A ball nut pushes a precision slide, but a screw slightly out of line must not push the slide sideways. Four identical rods, on an 18 mm radius, join nut and slide.

Along a rod, from the nut flange's face that looks at the slide:
- The flange lies from 0 to -10 and has clearance holes for M4. A thin M4 nut, 2.2 mm high, clamps it on each side.
- The slide's carrier lies from 21 to 37 and is tapped M4 right through.
- Peak thrust is 150 N on the four, either way, with 0.48 N m of screw torque.
- With the screw 0.1 mm off line, the four together may push sideways with 12 N at most.
- 480 a year.

The rod must be stiff along its axis and soft across it, so it is a 4 mm rod with a long thin waist. The gap offers only 21 mm. By gripping just the last 8 mm of the carrier's thread, the waist gains room inside the hole and becomes 26 mm long.

At 1.8 mm diameter, four waists give 4 x 12EI/L³ = 101 N/mm, or 10 N at 0.1 mm. Steel would be almost three times as stiff at that diameter.

Each waist carries 38 N and buckles at about 540. Thrust, offset and torque add up to roughly 220 MPa, less than half of what 7075-T6 yields at.

The other threaded end is 16 mm long, enough for flange and both nuts. The part is turned, and the waist is cut in short stretches close to the jaws. Radii of 0.2 mm ease its ends.

CAD program (FreeCAD, mm):

```python
"""Flexure. z runs toward the slide from the rod's end beyond the flange, which lies at -13 in the brief: the flange's face is at z = 13 here."""

import math

import FreeCAD as App
import Part
from FreeCAD import Vector

FLEXURE_D, FLEXURE_TIP, FLEXURE_WAIST, FLEXURE_FOOT, WAIST_D = 4, 16, 26, 8, 1.8
FLEXURE_L = FLEXURE_TIP + FLEXURE_WAIST + FLEXURE_FOOT

r, waist, edge, (low, high) = FLEXURE_D / 2, WAIST_D / 2, 0.5, (FLEXURE_TIP, FLEXURE_TIP + FLEXURE_WAIST)
fillet = 0.2
mid = fillet * (1 - math.sqrt(0.5))

# Half profile in the XZ plane: x is the radius
foot = Part.makePolygon([
    Vector(waist + fillet, 0, high),
    Vector(r, 0, high),
    Vector(r, 0, FLEXURE_L - edge),
    Vector(r - edge, 0, FLEXURE_L),
    Vector(0, 0, FLEXURE_L),
    Vector(0, 0, 0),
])
tip = Part.makePolygon([
    Vector(0, 0, 0),
    Vector(r - edge, 0, 0),
    Vector(r, 0, edge),
    Vector(r, 0, low),
    Vector(waist + fillet, 0, low),
])
low_arc = Part.Arc(
    Vector(waist + fillet, 0, low),
    Vector(waist + mid, 0, low + mid),
    Vector(waist, 0, low + fillet),
).toShape()
neck = Part.LineSegment(Vector(waist, 0, low + fillet), Vector(waist, 0, high - fillet)).toShape()
high_arc = Part.Arc(
    Vector(waist, 0, high - fillet),
    Vector(waist + mid, 0, high - mid),
    Vector(waist + fillet, 0, high),
).toShape()

profile = Part.Face(Part.Wire(tip.Edges + [low_arc, neck, high_arc] + foot.Edges))
flexure = profile.revolve(Vector(0, 0, 0), Vector(0, 0, 1), 360)

result = flexure
Part.show(result)
```
